Ten 18650 cells, 18.4 mm in diameter, 65 mm long and 0.48 kg together, lie along the hull of a small underwater vehicle, as low as they can so that it stays upright, and one of these parts grips them at each end. Measured from the hull's axis, the bore around them has a 56 mm radius, the sheet tray above has its underside at 9 mm up with M3 clearance holes 19.5 mm to each side, and leads take the space beyond 39.5 mm on both sides. Any leaked water must be able to run along the bottom to a probe, and three blocks of cells in each vehicle make 360 parts a year.

The low corners of a round hull are wasted by a square pack, so the cells are staggered: on each side three in an inner column and two in an outer one, at 19.5 mm pitch. The lowest centres then lie 43 mm below the axis.

The holder is a 10 mm thick plate that follows the bore at 55.3 mm radius, 0.7 mm clear, with its sides cut at 38 mm for the leads. Holes of 18.7 mm give the cells 0.15 mm a side and leave 0.8 mm webs between them. Webs that thin suit PA12 powder, printed lying flat; the nylon also insulates the cans from each other.

The flat top meets the tray and has two heat-set M3 inserts, 19.5 mm from the middle, where the gaps between the cells leave depth for them. A notch cut with a 5 mm hole at the lowest point lets bilge water pass.

The part in build123d (millimetres):

```python
"""Cell holder. A comb that hangs under the tray and nests ten cells as low as the hull allows.
The origin lies on the hull's axis, z runs along the hull and y points up, so TRAY_Z is a height along y."""

from math import cos, radians
from build123d import *

HULL_R = 60
INSERT_D, INSERT_L = 4, 4  # M3 heat-set insert
TRAY_Z = 9
LIMBER_D = 5
CELL_D = 18.4
CELL_PITCH = 19.5
CELL_TOP = -4
HALF_BLOCK = [((0.5 + column * cos(radians(30))) * CELL_PITCH, CELL_TOP - (row + column / 2) * CELL_PITCH) for column, row in ((0, 0), (0, 1), (0, 2), (1, 0), (1, 1))]
HOLDER_T = 10
HOLDER_HALF = 38
HOLDER_R = 55.3
ON_BASE = (Align.CENTER, Align.CENTER, Align.MIN)


def round_bar(d, z0, z1, mode=Mode.ADD):
    with Locations((0, 0, z0)):
        Cylinder(d / 2, z1 - z0, align=ON_BASE, mode=mode)


def insert_hole():
    round_bar(INSERT_D, -INSERT_L - 1.5, 0.5, Mode.SUBTRACT)


def both_sides(half):
    return half + [(-x, y) for x, y in half[::-1]]


def block_plan(r, top):
    """The outline of a block of cells, which follows the hull's bore."""
    with BuildSketch() as plan:
        Circle(r)
        with Locations((0, top)):
            Rectangle(2 * HOLDER_HALF, 2 * HULL_R, align=(Align.CENTER, Align.MAX), mode=Mode.INTERSECT)
    return plan.sketch


with BuildPart() as part:
    extrude(block_plan(HOLDER_R, TRAY_Z), HOLDER_T)
    with Locations(*both_sides(HALF_BLOCK)):
        Hole(CELL_D / 2 + 0.15)
    with Locations((0, -HOLDER_R)):
        Hole(LIMBER_D / 2)
    with Locations(*[Pos(way * CELL_PITCH, TRAY_Z, HOLDER_T / 2) * Rot(-90, 0, 0) for way in (-1, 1)]):
        insert_hole()

result = part.part
```
